Design the fixed shaft that carries the two lift chain pulleys at the top of a stacker's mast. It sits in a steel head 88.9 mm wide with a 36 mm bore through it, where a set screw holds it. Each pulley runs on two 6206 ball bearings (30 x 62 x 16 mm) side by side; the first begins 51 mm from the head's middle, and the chain pulls down at 68 mm with 15.5 kN a side. The bearings must not creep outwards. The yearly need is 200.

The shaft doesn't turn, but it is bent from both ends, so it is one piece of 42CrMo4, turned from each end and ground on the bearing seats between centres.

The middle is 35.96 mm in diameter and slides through the 36 mm bore. It runs on past the head to shoulders at 51 mm, which locate the first bearings and hold them off the head's faces.

The ends are 30 mm for the bearings. At the shoulder the moment is 15.5 kN x 17 mm = 264 N m, which gives 99 MPa. At the head's face it is 80 MPa on the larger diameter, but the shaft only slides in its bore, so the moment still grows inside. If the bore bears evenly along its length, the moment reaches 15.5 kN x (68 - 22.2) mm = 710 N m in the head's middle. That is the highest plain bending stress, 155 MPa; 42CrMo4, quenched and tempered, yields at 650 MPa or more.

A grinding wheel can't make a sharp corner between a bearing seat and its shoulder, and it would be a notch where the shaft is bent. So each of these corners has a radius of 0.6 mm, which the bearing's own 1 mm corner clears. Even so it stays the weakest spot: a radius that small raises the 99 MPa about 2.3 times, to some 230 MPa at every lift. That is a swing of 115 MPa either way about the mean, where this steel bears 250 MPa or more.

A groove for a 30 mm circlip begins at 83 mm, right behind the second bearing. It lies outside the bearings, where there is no bending. With 4 mm of steel beyond each groove the shaft is 177 mm long.

The model, in CadQuery:

```python
"""Pulley shaft, drawn upright: z runs along it from the head's middle. In the truck it lies level."""

import math
import cadquery as cq


def tan(angle):
    return math.tan(math.radians(angle))


PULLEY_IN = 48
PULLEY_LIP = 3
BEARING_BORE = 30
BEARING_W = 16
SHAFT_GROOVE = (28.6, 1.6)
SHAFT_D = 36
SHAFT_END = 4
SEAT_CORNER_R = 0.6  # clears the bearing's own corner of 1
BEARING_X = PULLEY_IN + PULLEY_LIP

groove = BEARING_X + 2 * BEARING_W
end, r = groove + SHAFT_GROOVE[1] + SHAFT_END, BEARING_BORE / 2
half = [(SHAFT_D / 2 - 0.02, BEARING_X - 0.5), (SHAFT_D / 2 - 0.52, BEARING_X), (r, BEARING_X), (r, groove), (SHAFT_GROOVE[0] / 2, groove),
        (SHAFT_GROOVE[0] / 2, groove + SHAFT_GROOVE[1]), (r, groove + SHAFT_GROOVE[1]), (r, end - 1), (r - 1, end),
        (3 * tan(30), end), (0, end - 3)]  # the last two are the centre hole, for the tailstock

shaft = (
    cq.Workplane("XZ")
    .polyline(half + [(x, -z) for x, z in reversed(half)])
    .close()
    .revolve(360, (0, 0), (0, 1))
)

# The corners between the bearing seats and their shoulders
shaft = (
    shaft.edges("%CIRCLE")
    .filter(lambda e: e.radius() < r + 0.01 and abs(e.Center().z) < BEARING_X + 0.01)
    .fillet(SEAT_CORNER_R)
)

result = shaft
```
